Design the forearm housing of a robot arm. Datum: roll axis z crosses bend axis x; the elbow lies toward -z.

Two equal drives bolt in. One faces the elbow, seated at z = -170; the other faces the wrist, seated at x = 35. Each needs a 58 H7 register, eight M3 on 64 mm and a press hole for a 3 mm dowel. The gear is 70 mm across in front; motor and board, 57 mm across, reach 54 mm behind.

The elbow's face is at z = -198, 90 mm across; the wrist's at x = 63, 88 mm across. Keep 1 mm off both. At each gap you carry a bonded rubber ring, 83 mm across, 3 mm deep.

Away from the wrist a moulded cap, on three M3 screws, gives access to the second drive's board.

Load: 40 N, 103.5 mm beyond the bend axis and 136 mm aside, plus a 2.1 kg wrist. Drives peak at 34 N m. Splashes. 1,500 yearly.

The shape is a hollow tee, with a drive in each of two openings and a cap on the third. I cast it in A356 by gravity die round a sand core, which is held at those three openings. Walls are 4 mm. The weakest place is the neck beside the cap, where about 150 mm of wall is left as an open section. There the drive's peak of 34 N m gives 34,000 × 4/3,200 = 43 MPa, so casting sets the wall and not strength.

The neck tapers from 90 mm at the elbow to about 72 mm, and meets the cross barrel in a 12 mm fillet.

Each drive sits on a ledge 10 mm thick, which gives the register its length and the M3 screws their thread. The foot's bore is cast at 79 mm, which leaves 2 mm all round to machine the 83 mm ring seat.

The cap's rim stands at x = -19, level with the board behind it, and runs out along the neck so that fingers reach the plugs. It is cast 1 mm high and milled.

CAD program (CadQuery, mm):

```python
"""Forearm."""

import math
import cadquery as cq

LINK = 400  # J2 to J3 and J3 to J5, along the stretched arm
SEAM_GAP = 1  # between two links that turn on each other
SEAM_RINGS = {"forearm roll": 83, "wrist bend": 83}  # bores in the links for the lip rings that close these gaps
RING_SEAT = 3
BAND_Z = 202  # end of the elbow's neck
FOREARM_FOOT = BAND_Z + SEAM_GAP - LINK
FOREARM_MOUTH = 79  # cast bore of its foot, which leaves stock for the seam ring's seat
HEAD_X = 62  # face of the forearm toward the wrist
CAST_WALL = 4
FOREARM_BARREL = [(HEAD_X, 44), (30, 45), (0, 45.6), (-20, 45.3), (-44, 44.2), (-63, 41.5), (-77, 36), (-86.5, 24), (-91, 0)]
FOREARM_NECK = [(FOREARM_FOOT, 45), (-145, 42), (-100, 38.5), (-60, 36.3), (0, 35.5)]
FOREARM_SEAM = [(-19, 70), (-19, -46), (-20, -46), (-22, -62), (-27, -76), (-34, -84), (-60, -96)]
SEAM_SKIN = 45.32  # radius of the barrel at the seam
FOREARM_SCREWS = (0, 122, -122)
SCREW_INSET = 4.8  # from the skin
BOSS_WIDTH = 8.5
BOSS_DEPTH = 13
COVER_TAP = 8.5  # depth of the tapped holes
RIM_STOCK = 1  # rims, bosses and webs are cast so much higher
LEDGE = 10  # thickness of the link's ledge
DOWEL = 3
PRESS = 0.02  # interference, across

GEAR_14 = dict(od=70, circle=64, count=8, screw=3, register=58)
J4_SEAT = cq.Plane((0, 0, FOREARM_FOOT + 27), (-1, 0, 0), (0, 0, -1))
J5_SEAT = cq.Plane((HEAD_X - 27, 0, 0), (0, 0, -1), (1, 0, 0))
SEAM_FACES = {
    "forearm roll": cq.Plane((0, 0, FOREARM_FOOT), (1, 0, 0), (0, 0, -1)),
    "wrist bend": cq.Plane((HEAD_X, 0, 0), (0, 1, 0), (1, 0, 0)),
}


def spun(rows, plane, wall=0):
    """A body of revolution about the plane's x axis through rows (along, radius); a last radius of 0 closes it in a dome."""
    domed = rows[-1][1] == 0
    last = len(rows) - 1
    ways = []
    for k in range(len(rows)):
        (x0, r0), (x1, r1) = rows[max(k - 1, 0)], rows[min(k + 1, last)]
        length = math.hypot(x1 - x0, r1 - r0)
        ways.append(((x1 - x0) / length, (r1 - r0) / length))
    if domed:
        ways[-1] = (0, -1)
    square = (0,) if domed else (0, last)
    inset = math.copysign(wall, ways[0][0])
    points = [
        (x + (0 if k in square else wy * inset), r - wx * inset)
        for k, ((x, r), (wx, wy)) in enumerate(zip(rows, ways))
    ]
    outline = cq.Workplane(plane).spline(points, tangents=[ways[0], ways[-1]])
    if not domed:
        outline = outline.lineTo(points[-1][0], 0)
    return outline.lineTo(points[0][0], 0).close().revolve(360, (0, 0, 0), (1, 0, 0))


def forearm_body(wall=0):
    """A barrel with a branch, filleted where they meet."""
    return (
        spun(FOREARM_BARREL, "XZ", wall)
        .union(spun(FOREARM_NECK, "ZX", wall))
        .edges(cq.selectors.BoxSelector((-50, -50, -60), (50, 50, -10), boundingbox=True))
        .fillet(12 + wall)
    )


def drum(plane, diameter, z0, z1):
    return cq.Workplane(plane).workplane(offset=z0).circle(diameter / 2).extrude(z1 - z0)


def beyond(seam):
    """All that lies on the cover's side of a seam."""
    far, back = math.copysign(250, seam[0][0]), 3 * seam[0][1]
    corners = [(seam[0][0], back), *seam[1:], (far, seam[-1][1]), (far, back)]
    return cq.Workplane("XZ").polyline(corners).close().extrude(200, both=True)


def screw_spot(angle):
    """A cover screw in the seam's plane: a plane with x outward and z toward the cover."""
    y, z = math.cos(math.radians(angle + 90)), math.sin(math.radians(angle + 90))
    radius = SEAM_SKIN - SCREW_INSET
    return cq.Plane((FOREARM_SEAM[0][0], round(radius * y, 1), round(radius * z, 1)), (0, y, z), (-1, 0, 0))


def lug(spot, width, z0, z1, draft=0.5):
    """A round-nosed bar along a cover screw that runs out through the skin and widens from z0 to z1."""
    grown = width + 2 * abs(z1 - z0) * math.tan(math.radians(draft))
    outlines = [
        cq.Workplane(spot)
        .workplane(offset=z)
        .moveTo(0, half)
        .threePointArc((-half, 0), (0, -half))
        .lineTo(14, -half)
        .lineTo(14, half)
        .close()
        .val()
        for z, half in ((z0, width / 2), (z1, grown / 2))
    ]
    return cq.Workplane(obj=cq.Solid.makeLoft(outlines, True))


def gear_seat(seat, gear, depth):
    """What is machined for a module: the room of its flange, its register (H7), the tapped bolt circle and the dowel's hole."""
    register, flange = gear["register"] / 2, gear["od"] / 2 + 0.5
    lead = [
        (0, -LEDGE - 1),
        (register, -LEDGE - 1),
        (register, -0.4),
        (register + 0.4, 0),
        (flange, 0),
        (flange, depth),
        (0, depth),
    ]
    room = cq.Workplane("XZ").polyline(lead).close().revolve(360, (0, 0, 0), (0, 1, 0))
    screws = (
        cq.Workplane(seat)
        .workplane(offset=-LEDGE - 2)
        .polarArray(gear["circle"] / 2, 180 / gear["count"], 360, gear["count"])
        .circle(gear["screw"] / 2)
        .extrude(LEDGE + 3)
    )
    # the dowel stands between two screws of the bolt circle
    dowel = (
        cq.Workplane(seat)
        .workplane(offset=-LEDGE - 2)
        .moveTo(0, gear["circle"] / 2)
        .circle((DOWEL - PRESS) / 2)
        .extrude(LEDGE + 3)
    )
    return [cq.Workplane(obj=room.val().moved(seat.location)), screws, dowel]


def ring_seat(joint):
    """The seat of a joint's seam ring, under the face that looks at the other link."""
    return drum(SEAM_FACES[joint], SEAM_RINGS[joint], -RING_SEAT, 1)


forearm_spots = [screw_spot(angle) for angle in FOREARM_SCREWS]


def forearm_room():
    foot = drum(J4_SEAT, 100, -LEDGE, 30).cut(drum(J4_SEAT, FOREARM_MOUTH, 4, 30))
    room = forearm_body(CAST_WALL).cut(foot).cut(drum(J5_SEAT, 86, -LEDGE, 4))
    for spot in forearm_spots:
        room = room.cut(lug(spot, BOSS_WIDTH, RIM_STOCK, -BOSS_DEPTH, 2))
    return room


forearm = forearm_body().cut(beyond(FOREARM_SEAM)).cut(forearm_room())
for seat in (J4_SEAT, J5_SEAT):
    for tool in gear_seat(seat, GEAR_14, 5):
        forearm = forearm.cut(tool)
forearm = forearm.cut(ring_seat("forearm roll")).cut(ring_seat("wrist bend"))
for spot in forearm_spots:
    forearm = forearm.cut(drum(spot, 3, -COVER_TAP, 0))

result = forearm
```
